In an area vacuum gripper, a loose 5 mm acetal ball in a bore behind each of 110 suction cells acts as a check valve. One part under the body keeps all the balls in and lets air past them at rest.

- Recess in the body's underside: 798 x 111 mm, 0.7 mm deep, of which 0.2 mm is adhesive.
- Bores 6.7 mm wide. A shut ball's centre is 4.47 mm above the underside; it should drop about 2 mm to open.
- Air rises past the resting ball to a 3 mm throat, which should stay the narrowest place. A 2 mm bore, 1.2 mm off the throat's centre, notches its side and lets a little air past a shut ball.
- From the centre, x lengthwise: rows at y = -40, -20, 0, 20, 40 start at x = -373.5, -382.5, -391.5, -364.5, -373.5, with 22 cells each at 36 mm.
- Locating pegs, 3 mm: y = -40 at x = -355.5, -139.5, 76.5, 292.5; y = 20 at x = -202.5, 13.5, 229.5, 373.5. The latter may be 0.7 mm off toward their partners.
- Dusty air. Yearly need: 400, plus spares.

A round hole small enough to stop the ball would be plugged by it. I cut a cloverleaf instead: three 3 mm circles, each 1.4 mm off centre. The ball rests on the three cusps, 1.58 mm from the middle, and the lobes stay open around it. They leave about 11 mm² in the film's plane, but only about 9 mm² square to the air that slants out round the ball. The throat has 8.3 mm² with its notch, so it stays the narrowest place, by a small margin.

The recess less its adhesive gives a thickness of 0.5 mm. The resting ball's centre is then 0.5 + √(2.5² - 1.58²) = 2.44 mm up, so it travels 2.0 mm.

PET sheet is flat, tough and cheap enough for a wear part. Laser cutting suits it, because a steel rule can't be bent round such small lobes. At 110 mm wide, the film has 0.5 mm of play at each side of the recess. Pegs pass through 3.2 mm holes and 3.2 x 4.4 mm slots that point at their partners.

The part in build123d (millimetres):

```python
"""Valve film."""

import math
from build123d import *

LENGTH = 798
PITCH, ROW_PITCH, COLUMNS = 36, 20, 22
ROW_SHIFT = tuple(k * PITCH / 4 for k in (2, 1, 0, 3, 2))
FIRST_X = -((COLUMNS - 1) * PITCH + max(ROW_SHIFT)) / 2
FILM_WIDTH, FILM_T = 110, 0.5
LOBES, LOBE_D, LOBE_OFFSET = 3, 3, 1.4  # cloverleaf that lets air pass the resting ball
LONG_COLUMNS, SHORT_COLUMNS = 6, 4
REGISTER_D, REGISTER_SLOT = 3.2, 4.4  # a hole for the first peg of a pair and a slot for the second, which takes 0.7 of error in their distance
ROW_Y = [(row - (len(ROW_SHIFT) - 1) / 2) * ROW_PITCH for row in range(len(ROW_SHIFT))]


def cells(columns, first=0):
    """The middles of the suction cells, column by column."""
    return [(first + column * PITCH + shift, y) for column in range(columns) for shift, y in zip(ROW_SHIFT, ROW_Y)]


def pegs(columns, first=0):
    """The pair of locating pegs in a group of columns, each between two cells; they fit only one way round."""
    between = cells(columns - 1, first + PITCH / 2)
    return [between[0], between[-2]]


CELLS = cells(COLUMNS, FIRST_X)
*LONG_X, SHORT_X = (FIRST_X + column * PITCH for column in range(0, COLUMNS, LONG_COLUMNS))
PEG_PAIRS = [pegs(LONG_COLUMNS, x) for x in LONG_X] + [pegs(SHORT_COLUMNS, SHORT_X)]


def cloverleaf():
    with BuildSketch(mode=Mode.PRIVATE) as opening:
        with PolarLocations(LOBE_OFFSET, LOBES):
            Circle(LOBE_D / 2)
    return opening.sketch


def registers(pairs):
    """For each pair of pegs: a hole for the first, and for the second a slot that points at the first."""
    with BuildSketch(mode=Mode.PRIVATE) as openings:
        for first, second in pairs:
            with Locations(first):
                Circle(REGISTER_D / 2)
            with Locations(second):
                SlotOverall(REGISTER_SLOT, REGISTER_D, rotation=math.degrees(math.atan2(second[1] - first[1], second[0] - first[0])))
    return openings.sketch


opening, peg_openings = cloverleaf(), registers(PEG_PAIRS)
with BuildPart() as film:
    with BuildSketch():
        Rectangle(LENGTH, FILM_WIDTH)
        with Locations(CELLS):
            add(opening, mode=Mode.SUBTRACT)
        add(peg_openings, mode=Mode.SUBTRACT)
    extrude(amount=FILM_T)

result = film.part
```
